A robotic mower charges through two metal strips in its right flank. This part holds them out to the station's sprung contacts, which slide along them as the mower drives in. Datum: rear axle's middle, x forward, y left, z up from the lawn, mm.

- Strips: brass, 30 × 4.8 × 0.5, centres at x 164 and 244, z 144, outer face at y -198.5. Each has two legs 12 long pointing inward, with two 1.4 holes: one 2.4 from the root, and one 8.6 from it that the connector clicks into.
- Body: recess with its floor at y -167, x 140 to 270, lower edge at z 128, rising to 133 between x 188 and 210 and falling to 119 ahead of x 228. The hood's edge is at z 156.5.
- Two 2.9 screws come through the floor at x 196 and 212, z 142.
- Push-on connectors, 2.8 × 6.6 × 15, reach the forward legs from inside.
- 21.4 V, 1.5 A; it must not feed a flame. Rain and sun. 30,000 a year.

The strips must stay put while contacts rub along them, and loose ones would need clips or screws in the wet. So I mould the part round them: both strips lie in the mould, and the melt flows through the hole near each leg's root and locks it. The material is a PC-ASA blend for outdoor use, of class V0 at the 2.2 mm wall, so it does not go on burning next to a bad contact. Ordinary PC-ABS of class V0 would do that too, but on the open flank it yellows and turns brittle in the sun. The order must name both the outdoor use and the class, as many PC-ASA blends are not V0.

Two pods of 42 × 19 mm carry the strips 19 mm out from the main face. The strips stand 1.5 mm proud of the pods on solid pads, so the station's contacts touch metal first and cannot press the brass in.

Behind, the part is a shell with walls of about 2.2 mm, open toward the body. That leaves room for the connectors on the legs. Two bosses in the middle take the screws from inside, and nothing shows on the flank. The sides have 2° of draft, and the face dips 2 mm between the pods.

The model, in build123d:

```python
"""Contact carrier, moulded round its strips in a PC-ASA blend for outdoor use, class V0."""

import math
from build123d import *

DRAFT = 1.5
CONTACT_X, CONTACT_Z, CONTACT_Y = (164, 244), 144, -197
CARRIER_BACK, CARRIER_FACE, CARRIER_WAIST = -167, -178, (186, 222, 2)  # the waist between the pods: from, to, deep
CARRIER = [(141, 129.5, 12), (180, 129.5, 10), (188, 134.5, 10), (210, 134.5, 10), (228, 120.5, 10), (269, 120.5, 9), (269, 156, 10), (141, 156, 12)]
CARRIER_SCREWS = (196, 212)
STRIP_LONG, STRIP_WIDE, STRIP_THICK, STRIP_LEG = 30, 4.8, 0.5, 12
STRIP_HOLE = 1.4
STRIP_HOLES = (2.4, STRIP_LEG - 3.4)
SMALL = (2.9, 2.3, 3.3, 6.5)


def tan(degrees):
    return math.tan(math.radians(degrees))


def outline(corners, z=0, inset=0):
    """A closed wire through corners (x, y, radius), listed anticlockwise, moved inward by inset."""
    points, turns = [Vector(x, y, z) for x, y, _ in corners], []
    for k, b in enumerate(points):
        u, v = (b - points[k - 1]).normalized(), (points[(k + 1) % len(points)] - b).normalized()
        nu, nv, way = Vector(-u.Y, u.X), Vector(-v.Y, v.X), math.copysign(1, u.cross(v).Z)
        b += (nu + nv) * (inset / (1 + nu.dot(nv)))
        r = max(corners[k][2] - way * inset, 0.4) if corners[k][2] else 0
        start = b - u * (r * tan(u.get_angle(v) / 2))
        centre = start + nu * (way * r)
        turns.append((start, centre - (nu + nv).normalized() * (way * r), centre - nv * (way * r)) if r else (b,))
    edges = []
    for turn, after in zip(turns, turns[1:] + turns[:1]):
        edges += [Edge.make_three_point_arc(*turn)] if len(turn) > 1 else []
        edges.append(Edge.make_line(turn[-1], after[0]))
    return Wire(edges)


def slab(corners, z0, z1, inset=0, draft=DRAFT):
    """A prism that has the outline at z0 and narrows by its draft toward z1."""
    return Solid.make_loft([outline(corners, z0, inset), outline(corners, z1, inset + abs(z1 - z0) * tan(draft))], ruled=True)


def peg(d, z0, z1, draft=1.0, at=(0, 0)):
    """A round pin that is d across at z0 and narrows by its draft toward z1."""
    plane, high = Plane((*at, z0), z_dir=(0, 0, z1 - z0), x_dir=(1, 0, 0)), abs(z1 - z0)
    return Solid.make_cone(d / 2, d / 2 - high * tan(draft), high, plane) if draft else Solid.make_cylinder(d / 2, high, plane)


def brick(x0, x1, y0, y1, z0, z1):
    return Solid.make_box(abs(x1 - x0), abs(y1 - y0), abs(z1 - z0), Plane((min(x0, x1), min(y0, y1), min(z0, z1))))


def across(corners, inset=0, reach=260):
    """A side view (x, z, radius) drawn right across the mower."""
    return Solid.extrude(Face(Plane.XZ.offset(-reach) * outline(corners, 0, inset)), (0, -2 * reach, 0))


def boss(screw, at, root, face):
    return peg(screw[3], face, root, -0.7, at)


def pilot(screw, at, face, floor):
    return peg(screw[1] + 0.1, face + math.copysign(0.2, face - floor), floor, 0.5, at)


def strip_fill(grown):
    """The room inside a charging strip's U; the strip's back is on z = 0 and its legs point down."""
    half = STRIP_LONG / 2 - STRIP_THICK + grown
    side = [(-half, -STRIP_LEG - 1 + grown / STRIP_THICK, 0), (half, -STRIP_LEG - 1 + grown / STRIP_THICK, 0), (half, grown, STRIP_THICK + grown), (-half, grown, STRIP_THICK + grown)]
    return across(side, reach=STRIP_WIDE / 2)


def make_charging_strip():
    with BuildPart() as strip:
        add(strip_fill(STRIP_THICK))
        add(strip_fill(0), mode=Mode.SUBTRACT)
        with BuildSketch(Plane.YZ):  # the melt keys in the upper hole, the lead's receptacle clicks into the lower
            with Locations(*[(0, -down) for down in STRIP_HOLES]):
                Circle(STRIP_HOLE / 2)
        extrude(amount=STRIP_LONG, both=True, mode=Mode.SUBTRACT)
    return strip.part


def strip_places():
    return [Location((x, CONTACT_Y - 1, CONTACT_Z), (90, 0, 0)) for x in CONTACT_X]


def carrier_form(inset):
    with BuildPart() as form:
        add(Plane.XZ * slab(CARRIER, -CARRIER_BACK - inset, -CARRIER_FACE - inset, inset, 2))
        fillet(form.edges().group_by(Axis.Y)[0], 3 - 0.9 * inset)
        with BuildSketch(Plane.XZ.offset(-CARRIER_FACE - 1 - inset)):
            with Locations(*[(x, CONTACT_Z) for x in CONTACT_X]):
                SlotOverall(42 - 2 * inset, 19 - 2 * inset)
        extrude(amount=CARRIER_FACE - CONTACT_Y + 1, taper=2)
        fillet(form.edges().group_by(Axis.Y)[0], 4 - inset)
        x0, x1, deep = CARRIER_WAIST
        waist = [(x0 - 1, CARRIER_FACE - 0.5, 0), (x1 + 1, CARRIER_FACE - 0.5, 0), (x1 - 2 * deep, CARRIER_FACE + deep, 4), (x0 + 2 * deep, CARRIER_FACE + deep, 4)]
        add(Pos(0, inset) * slab(waist, 110, 170, draft=0), mode=Mode.SUBTRACT)
    return form.part


bosses = [(x, CONTACT_Z - 2) for x in CARRIER_SCREWS]
with BuildPart() as carrier:
    add(carrier_form(0))
    add([place * (strip_fill(0) & brick(-20, 20, -5, 5, -2, 1)) for place in strip_places()])  # pads behind the strips
    add(carrier_form(2.2), mode=Mode.SUBTRACT)
    add([Plane.XZ * boss(SMALL, at, -CARRIER_FACE - CARRIER_WAIST[2] - 1, -CARRIER_BACK) for at in bosses])
    add([Plane.XZ * pilot(SMALL, at, -CARRIER_BACK, -CARRIER_FACE - CARRIER_WAIST[2] - 2.2) for at in bosses], mode=Mode.SUBTRACT)
    add([place * make_charging_strip() for place in strip_places()], mode=Mode.SUBTRACT)

result = carrier.part
```
